Design the seal between the steel rim of a vacuum oven and its glass door pane, 150 a year, to be changed by hand. The rim is a ring 650 × 902 mm inside with corners of radius 25, it is 15 wide, and its flat face stands 10.5 in front of the cabinet's front sheet; the pane, 720 × 1,016 and centred on the rim, floats on springs that press with 510 N when the glass is 10.5 from the rim's face, its metal retainers begin 492 above and below the middle, and shelves 635 wide must pass through the ring. The springs alone make the first seal, then the atmosphere presses the pane on while it bows slightly, with the rim at 250 °C, 100 Pa inside, and water and solvent vapour present.

Two very different forces act here. The springs give only 510 N over about 3.25 m of seal, or 0.16 N/mm. Under vacuum the pane brings 0.68 × 0.93 m × 101 kPa = 64 kN.

So the section has two sealing parts. A fin about 1.3 mm thick flares from the outer edge and stands 2 mm proud; it bends under the light force and follows the glass as it bows. Behind it a flat crown some 20 mm wide takes the vacuum load. Only the rim's 15 mm backs it, as its outer part overhangs, so the silicone over the rim bears 64 kN / (15 × 3,110 mm), or about 1.4 MPa. The crown is 10.5 mm thick over the rim, which puts the glass where the springs give their 510 N.

Below the crown is a channel 14.2 mm wide. It grips the 15 mm rim without glue, pulls off by hand, and ends 4 mm short of the front sheet, which leaves 6.5 mm of grip. A gap of 1 mm would be too small: under vacuum the silicone over the rim sinks by 15 to 30%, or 2 to 3 mm, and the outer leg would be pushed onto the sheet. The inner leg leaves 644 mm for the shelves. Outside, the ring measures 712 × 964 mm, 10 mm clear of the retainers.

Silicone stays elastic at this heat only in a heat-stabilised grade; ordinary ones harden in lasting service above 200 to 230 °C. Even the better grade ages, and vapours of hydrocarbons and chlorinated solvents swell it, so the ring is a wearing part and must be changed once it is hard, swollen or cracked. The ring is moulded in one piece, because a joint would be a leak path.

The part in CadQuery (millimetres):

```python
"""Door gasket. An unbroken channel that grips the chamber's rim, with a rounded crown and a flared fin.

It lies flat: the origin is the middle of the ring, z = 0 the face of the cabinet's front sheet, z runs toward the glass and y up the door.
"""

import cadquery as cq

T = 1.5  # sheets that carry
ROOM_W = 650
ROOM_H = 902
ROOM_R = 25
BREAK_T = 8
LIP_W, LIP_DEEP = 15, 20  # the gasket's seat, a ring of flat bar on the shell's end, carries the pane's 65 kN
MOUTH_Y = T + BREAK_T - LIP_DEEP
GASKET_W, GASKET_H = 31, 21
GASKET_LEG, GASKET_PINCH, GASKET_GAP = 3, 0.8, 4  # a channel: its inner leg, its grip on the lip, its distance from the cabinet's front sheet, toward which it sinks by up to 3 under vacuum
FIN_PROUD, FIN_W, FIN_EDGE = 2, 5, 0.5  # a soft fin follows the glass's bow and makes the first seal


def outline(points):
    """A sketch from (x, y) or (x, y, corner radius) points."""
    shape = cq.Sketch().polygon([p[:2] for p in points + points[:1]])
    for x, y, radius in [p for p in points if len(p) == 3]:
        shape = shape.vertices(cq.selectors.NearestToPointSelector((x, y, 0))).fillet(radius).reset()
    return shape


def mouth():
    """The chamber's inner outline, from the lower end of its right side."""
    across, up = ROOM_W - 2 * ROOM_R, ROOM_H - 2 * ROOM_R
    return (
        cq.Workplane("XY")
        .moveTo(ROOM_W / 2, -up / 2)
        .vLine(up)
        .tangentArcPoint((-ROOM_R, ROOM_R))
        .hLine(-across)
        .tangentArcPoint((-ROOM_R, -ROOM_R))
        .vLine(-up)
        .tangentArcPoint((ROOM_R, -ROOM_R))
        .hLine(across)
        .tangentArcPoint((ROOM_R, ROOM_R))
        .close()
    )


seat, wall, top = -MOUTH_Y, ROOM_W / 2, GASKET_H + FIN_PROUD
bore, tip, side = wall - GASKET_LEG, wall + GASKET_W, wall + GASKET_W - FIN_W
grip, rim = wall + GASKET_PINCH / 2, wall + LIP_W - GASKET_PINCH / 2
legs = [(bore, GASKET_GAP), (grip, GASKET_GAP), (grip, seat), (rim, seat), (rim, GASKET_GAP), (side, GASKET_GAP)]
crown = [(side, GASKET_H - FIN_PROUD, 3), (tip, top - FIN_EDGE), (tip, top), (tip - 3 * FIN_EDGE, top), (side + FIN_EDGE, GASKET_H, 3), (bore, GASKET_H, 8)]

result = (
    cq.Workplane("XZ", origin=(0, ROOM_R - ROOM_H / 2, 0))
    .placeSketch(outline(legs + crown))
    .sweep(mouth(), transition="transformed")
)
```
